We need 1,200 of these a year, twelve for each tracked robot. Each joins the two discs of a track wheel and turns with them.

Measured from the wheel's middle, the same on both sides:
- a 608 bearing (8 mm bore) from 5 to 12, with a loose spacer between the two;
- a plastic disc with an 8.02 mm bore, from 12 to 28, standing against the bearing's inner ring;
- a washer 2 mm thick with a 5.5 mm hole, on the disc's outer face.

Discs, inner rings and spacer must be clamped together endwise, and a disc must come off from outside. Nothing may stand more than 40 mm from the middle, where the track ends.

The worst load is 600 N across the wheel, shared by the discs and centred at 22. It runs wet and muddy.

Mud and water reach the ends, so I choose stainless steel, and 303 because it turns and taps easily. The bearings set the diameter at 8 mm.

Half the load, 300 N, acts 13.5 mm outside the bearing's middle: 4,050 N mm on 50 mm³, or 81 MPa. The steel is solid there, because the tapped holes from the ends stop short of it.

The axle reaches 27.8 mm each way, 0.2 short of the disc's face. The washer therefore presses on the disc and not on the axle, and the clamp runs through disc, inner rings and spacer.

Each end is tapped M5 for 12 mm. An M5 × 12 screw through the washer engages 9.8 mm, nearly two diameters, and its head stays within the room allowed.

There are no shoulders or grooves: the spacer and discs locate everything. It is turned between collet and centre, with a small chamfer to enter the bearings.

The part in build123d (millimetres):

```python
"""Wheel axle."""

import functools
import math
from build123d import *

def on(face, level, points=((0, 0),)):
    """Places on a face such as "+Z" or "-X", their z pointing out of it. Points are the other two coordinates, in order."""
    axis, places = "XYZ".index(face[1]), []
    out = [0, 0, 0]
    out[axis] = 1 if face[0] == "+" else -1
    for point in points:
        origin = list(point)
        origin.insert(axis, level)
        places.append(Location(Plane(origin, x_dir=(0, 1, 0) if axis == 0 else (1, 0, 0), z_dir=out)))
    return places


PITCH = {2.5: 0.45, 3: 0.5, 4: 0.7, 5: 0.8, 6: 1}
AXLE_END = 27.8
AXLE_THREAD = 12
AXLE = [(0, -AXLE_END), (3.7, -AXLE_END), (4, 0.3 - AXLE_END), (4, AXLE_END - 0.3), (3.7, AXLE_END), (0, AXLE_END)]
DOWN = (Align.CENTER, Align.CENTER, Align.MAX)


def wrap(circles, grow=0):
    """The closed line that runs counter-clockwise round circles (x, y, radius), as a belt does."""
    circles = [(Vector(x, y), r + grow) for x, y, r in circles]
    normals, edges = [], []
    for (a, ra), (b, rb) in zip(circles, circles[1:] + circles[:1]):
        along, lean = (b - a).normalized(), (ra - rb) / (b - a).length
        normals.append(along * lean + Vector(along.Y, -along.X) * math.sqrt(1 - lean**2))
    for k, (centre, radius) in enumerate(circles):
        before, after, (ahead, ahead_r) = normals[k - 1], normals[k], circles[(k + 1) % len(circles)]
        if radius:
            way = math.copysign(1, radius)
            turn = way * (way * math.degrees(math.atan2(before.cross(after).Z, before.dot(after))) % 360)
            edges.append(Edge.make_three_point_arc(centre + before * radius, centre + before.rotate(Axis.Z, turn / 2) * radius, centre + after * radius))
        edges.append(Edge.make_line(centre + after * radius, ahead + after * ahead_r))
    return Wire(edges)


def sharp(points):
    return [(*point, 0)[:3] for point in points]


def turned(profile, mode=Mode.ADD):
    revolve(Plane.XZ * Face(wrap(sharp(profile))), Axis.Z, mode=mode)


def drill(places, diameter, depth):
    with Locations(*places):
        Cylinder(diameter / 2, depth, align=DOWN, mode=Mode.SUBTRACT)


def tap(places, size, depth, blind=False):
    drill(places, size, depth)
    if blind:
        drill(places, size - PITCH[size], depth + 3 * PITCH[size])


@functools.cache
def make_wheel_axle():
    with BuildPart() as part:
        turned(AXLE)
        tap(on("+Z", AXLE_END) + on("-Z", -AXLE_END), 5, AXLE_THREAD, blind=True)
    return part.part


result = make_wheel_axle()
```
